The stationary half of a helium compressor's scroll pair. Origin: the shaft's axis on the joint face, z up, in mm.

- Below: a frame with six M8 screws (from 30°) and two 6 mm dowels (120°, 240°) on a 162 circle. Shell bore 180.
- Moving wrap: involute of base radius 3, 4.385 thick, 33.96 high, from 210° to 990°; orbit 5.
- Suction tube: 24.8 across, 2 mm O-ring, at (-50.1, -16.5), ending at z 55.5. Under it a valve plate, 21.9 across and 6 thick, drops 5.5 against a 16 mm spring.
- Injection tube: 13.8 across, 2 mm O-ring, at (14.8, -35.8), ending at z 41.5.
- Both tubes must float.
- 2.2 MPa on the back, 0.7 MPa at suction. Gas leaves upward, then passes down beside this piece and through three 20 mm grooves in the frame's rim (-60°, 0°, 60° on a 186 circle) to the motor.
- 1,200 a year.

Grey iron runs well against an oily partner and casts easily. I sand cast the blank with its spiral on a shell core and age it. Joint face, flanks and dowel holes are then milled in one set-up, so the spiral is true to the dowels.

The groove is 14.5 mm wide, which lets a 12 mm cutter through, and leaves 0.04 mm at the flanks. At 34 mm deep it clears the moving wrap's tips by 0.04 mm, so only the plate bears. Behind it 14 mm of iron carries the discharge pressure.

Two bosses on the back take the tubes in bores of 25 and 14 mm with coned mouths, in which their O-rings slide. Under the suction tube the bore steps down to stop the valve plate and seat its spring.

Gas leaves by a 15 mm hole near the centre and returns past three grooves in the rim. One dowel hole is slotted, since that dowel only sets the angle.

CAD program (CadQuery, mm):

```python
"""Fixed scroll. Origin on the face that seats on the bearing frame."""

import math
import cadquery as cq

LEAD = 0.5  # lead-in of bores and spigots


class SCROLL_SCREW:
    hole = 9


class SCROLL_DOWEL:
    d = 6
    sunk = 10
    slot = 2
    slot_wide = 6.06


BASE_RADIUS = 3
ORBIT = 5
FLANK_GAP = 0.04
WRAP_T = math.pi * BASE_RADIUS - ORBIT - FLANK_GAP
FIXED_START = math.radians(170)
WRAP_END = math.radians(990)
WRAP_HIGH = 34
GROOVE_END, INJECTION_ANGLE = WRAP_END + math.radians(15), WRAP_END - 0.7 * math.tau


class FIXED:
    d = 179.6
    flange = 20
    cast_flange = 22.5
    land = 147
    body = 136
    high = 48
    boss = 34
    boss_high = 66
    pad = 24
    pad_high = 52
    root = 2.2
    circle = 162
    dowels = (120, 240)
    discharge = 15
    injection = 6


class GAS_GROOVES:  # toward +x: the shell's gas outlet is on the -x side, so that the gas crosses the motor
    d = 20
    circle = 186
    angles = (-60, 0, 60)


class CHECK:
    port = 12
    floor = 37
    pocket = 17
    stop = 44
    bore = 22
    seat = 55


class PORT_SEAL:
    suction = 25
    injection = 14
    deep = FIXED.boss_high - CHECK.seat
    flare = 0.8
    angle = 60


def involute(angle, offset=0.0):
    """A point of the orbiting wrap's middle line, or offset outward from it. The fixed wrap is this turned by 180 degrees."""
    reach = BASE_RADIUS * angle + offset
    return cq.Vector(BASE_RADIUS * math.cos(angle) + reach * math.sin(angle), BASE_RADIUS * math.sin(angle) - reach * math.cos(angle), 0)


SUCTION_PORT = involute(GROOVE_END)
INJECTION_PORT = involute(INJECTION_ANGLE)


def rod(d, z0, z1, at=((0, 0),)):
    """Round steps along z."""
    return cq.Workplane("XY", origin=(0, 0, z0)).pushPoints(at).circle(d / 2).extrude(z1 - z0)


def lead_in(d, point, size=LEAD):
    """The cone that chamfers the mouth of a hole, upward from the point."""
    return cq.Solid.makeCone(d / 2 + size, d / 2, size, pnt=cq.Vector(*point), dir=cq.Vector(0, 0, 1))


def ring_entry(d, point, size):
    """The cone that leads an O-ring into a bore, downward from the point."""
    return cq.Solid.makeCone(d / 2 + size.flare, d / 2, size.flare / math.tan(math.radians(size.angle / 2)), pnt=point, dir=cq.Vector(0, 0, -1))


def circle_of(d, angles):
    return [(d / 2 * math.cos(math.radians(a)), d / 2 * math.sin(math.radians(a))) for a in angles]


SCROLL_BOLTS = circle_of(FIXED.circle, range(30, 360, 60))
SCROLL_DOWELS = circle_of(FIXED.circle, FIXED.dowels)


def flank(start, end, offset, sign=1):
    """Points along an involute flank, ten degrees apart."""
    steps = round(abs(end - start) / math.radians(10))
    return [involute(start + (end - start) * k / steps, offset) * sign for k in range(steps + 1)]


def discharge_port():
    """In the hollow of the fixed wrap, 1 from its nose. The orbiting nose leaves two thirds of it open at the least, and the central pocket never closes on its oil."""
    return cq.Vector(math.cos(FIXED_START), math.sin(FIXED_START), 0) * BASE_RADIUS


def round_end(angle, width, way=1):
    """Three points of the half circle that ends a wrap or groove, from its outer flank to its inner; way is -1 at the nose."""
    return involute(angle, width / 2), involute(angle) + cq.Vector(math.cos(angle), math.sin(angle), 0) * (way * width / 2), involute(angle, -width / 2)


def fixed_groove():
    """The spiral groove between the turns of the fixed wrap; a 12 mm cutter passes everywhere."""
    outer, tip, _ = round_end(GROOVE_END, math.tau * BASE_RADIUS - WRAP_T)
    start, nose, _ = [point * -1 for point in round_end(FIXED_START, WRAP_T, -1)]
    return (
        cq.Workplane("XY")
        .spline(flank(FIXED_START, GROOVE_END - math.pi, WRAP_T / 2, -1))
        .threePointArc(tip, outer)
        .spline(flank(GROOVE_END + math.pi, FIXED_START, -WRAP_T / 2, -1))
        .threePointArc(nose, start)
        .close()
        .extrude(WRAP_HIGH)
    )


def fixed_scroll_casting():
    """The back, which stays as cast, with its two bosses."""
    f = FIXED
    part = (
        cq.Workplane("XZ")
        .polyline([(0, f.flange), (f.land / 2, f.flange), (f.land / 2, f.cast_flange), (f.body / 2 + 1, f.cast_flange), (f.body / 2, f.high), (0, f.high)])
        .close()
        .revolve(360, (0, 0, 0), (0, 1, 0))
        .edges("%CIRCLE")
        .filter(lambda e: e.radius() < f.body / 2 + 2)
        .fillet(4)
    )
    for at, d, top in ((SUCTION_PORT, f.boss, f.boss_high), (INJECTION_PORT, f.pad, f.pad_high)):
        boss = cq.Workplane("XY", origin=(at.x, at.y, f.flange)).circle(d / 2 + 1.5).extrude(top - f.flange, taper=2)
        # the root, where the boss leaves the back
        reach = d / 2 + 2.5
        root = cq.selectors.BoxSelector(
            (at.x - reach, at.y - reach, f.flange + 1),
            (at.x + reach, at.y + reach, f.high + 1),
            boundingbox=True,
        )
        part = part.union(boss).edges(root).fillet(f.root)
    return part


f = FIXED
flange = rod(f.d, 0, f.flange).edges("%CIRCLE").chamfer(LEAD)
part = fixed_scroll_casting().union(flange).cut(fixed_groove())
part = part.cut(rod(f.discharge, WRAP_HIGH, f.high, [discharge_port()]))
part = part.cut(rod(f.injection, WRAP_HIGH, f.pad_high, [INJECTION_PORT]))
for d, z in ((CHECK.port, WRAP_HIGH), (CHECK.pocket, CHECK.floor), (CHECK.bore, CHECK.stop)):
    part = part.cut(rod(d, z, f.boss_high, [SUCTION_PORT]))
for d, at, top in ((PORT_SEAL.suction, SUCTION_PORT, f.boss_high), (PORT_SEAL.injection, INJECTION_PORT, f.pad_high)):
    part = part.cut(rod(d, top - PORT_SEAL.deep, top, [at]))
    part = part.cut(ring_entry(d, at + cq.Vector(0, 0, top), PORT_SEAL))
part = part.cut(rod(SCROLL_SCREW.hole, 0, f.flange, SCROLL_BOLTS))
part = part.cut(rod(SCROLL_DOWEL.d, 0, f.flange, SCROLL_DOWELS))
for x, y in SCROLL_DOWELS:
    part = part.cut(lead_in(SCROLL_DOWEL.d, (x, y, 0)))
# the second dowel only sets the angle
slot = (
    cq.Workplane("XY")
    .pushPoints([SCROLL_DOWELS[1]])
    .slot2D(SCROLL_DOWEL.slot + SCROLL_DOWEL.slot_wide, SCROLL_DOWEL.slot_wide, 90)
    .extrude(SCROLL_DOWEL.sunk + 1)
)
part = part.cut(slot)
part = part.cut(rod(GAS_GROOVES.d, 0, f.flange, circle_of(GAS_GROOVES.circle, GAS_GROOVES.angles)))

result = part
```
